In a small linear guide, one row of eight 6.35 mm balls rolls between a moving table and a fixed rail, and this part keeps the balls spaced. The table and rail faces are 3.2 mm apart, with the ball centres midway. Above the ball centres there is 5.5 mm of room, below them 5.7 mm. The raceway is 116 mm long and the row travels 40 mm along it. A pinion 8.4 mm across and 1.4 mm thick must sit at the middle of the row, on a 1.5 mm pin 8 mm long that stands across the travel, parallel to the two faces. It meshes with a rack on either side and sets the row's position. Yaw loads on the table call for a long row. The balls must stay in during assembly. 400 are needed a year.

Travel of 40 mm on a 116 mm raceway leaves 76 mm at most; I use 71. The cage is 2.8 mm thick, which gives 0.2 mm to each face, and 9.4 mm high. It carries no load, only spacing, so milled acetal does: it slides dry and it gives.

That give holds the balls. Each pocket is 6.5 mm wide inside but only 6.2 mm at its lips, so a 6.35 mm ball snaps in and then turns freely. Four balls sit on each side of the pinion at 7.5 mm pitch, which leaves 1 mm between pockets and puts the end balls 62 mm apart.

The pinion runs in a 1.6 mm slot through the middle. Its pin presses into a 1.45 mm hole drilled through the cage's height. The wall between slot and nearest pocket is only 0.45 mm, which is acceptable because the balls barely push on it.

The model, in build123d:

```python
"""Ball cage."""

import math
from collections import namedtuple
from build123d import *

DRILL_POINT, JIG_POINT = 140, 118  # carbide drills on mill and lathe, steel drills in a jig
BALLS = 8
BALL_PITCH = 7.5
INNER_BALL = 8.5
BALL_Y = sorted(s * (INNER_BALL + BALL_PITCH * k) for s in (-1, 1) for k in range(BALLS // 2))  # from the cage's middle
CAGE_T, CAGE_H, CAGE_L, CAGE_LIP, CAGE_POCKET = 2.8, 9.4, 71.0, 6.2, (6.5, 2.0)  # the balls snap past the lips into their pockets
CAGE_MODULE = 0.4
CAGE_TEETH = 19
CAGE_PINION_T = 1.4
CAGE_AXLE = (1.5, 8.0)
CAGE_PITCH_R = CAGE_MODULE * CAGE_TEETH / 2
SIDES = {"+X": (0, 90, 0), "-X": (0, -90, 0), "+Y": (-90, 0, 0), "-Y": (90, 0, 0), "+Z": (0, 0, 0), "-Z": (180, 0, 0)}
HIGH = (Align.CENTER, Align.CENTER, Align.MAX)


def at(x, y, z, side="+Z", turn=0):
    """A place whose z axis looks out of that side."""
    return Location((x, y, z), SIDES[side]) * Rot(0, 0, turn)


Holes = namedtuple("Holes", "name side points cuts angle", defaults=[DRILL_POINT])
Cut = namedtuple("Cut", "kind d depth pitch", defaults=[0])


def drilled(d, depth):
    return [Cut("drill", d, depth)]


def cut_holes(table):
    """Sinks a table of holes into the piece that is being built."""
    for holes in table:
        with Locations(*[at(*point, holes.side) for point in holes.points]):
            for cut in holes.cuts:
                r = cut.d / 2
                if cut.kind == "chamfer":
                    Cone(r - cut.depth - 0.3, r, cut.depth + 0.3, align=HIGH, mode=Mode.SUBTRACT)
                    continue
                Cylinder(r, cut.depth, align=HIGH, mode=Mode.SUBTRACT)
                if cut.kind == "drill":
                    with Locations((0, 0, -cut.depth)):
                        Cone(0, r, r / math.tan(math.radians(holes.angle / 2)), align=HIGH, mode=Mode.SUBTRACT)


def rounded_box(plane, centre, w, h, r):
    with BuildSketch(plane) as box:
        with Locations(centre):
            RectangleRounded(w, h, r)
    return box.sketch


def slot_between(plane, a, b, w):
    with BuildSketch(plane) as slot:
        SlotCenterPoint(((a[0] + b[0]) / 2, (a[1] + b[1]) / 2), b, w)
    return slot.sketch


CAGE_HOLES = [
    Holes("ball pockets", "+X", [(CAGE_T / 2, y, 0) for y in BALL_Y], drilled(CAGE_LIP, CAGE_T + 0.5)),
    Holes("pinion axle", "+Z", [(0, 0, CAGE_H / 2)], drilled(CAGE_AXLE[0] - 0.05, CAGE_H + 0.5), JIG_POINT),
]
CAGE_WINDOW = [s * (CAGE_PITCH_R + 0.2) for s in (-1, 1)]


def cage_outline():
    return rounded_box(Plane.YZ.offset(-CAGE_T / 2), (0, 0), CAGE_L, CAGE_H, 1.5)


with BuildPart() as cage:
    extrude(cage_outline(), amount=CAGE_T)
    extrude(slot_between(Plane.YZ, *[(y, 0) for y in CAGE_WINDOW], CAGE_PINION_T + 0.2), amount=CAGE_T, both=True, mode=Mode.SUBTRACT)
    cut_holes(CAGE_HOLES)
    with Locations(*[at(0, y, 0, "+X") for y in BALL_Y]):
        Cylinder(CAGE_POCKET[0] / 2, CAGE_POCKET[1], mode=Mode.SUBTRACT)

result = cage.part
```
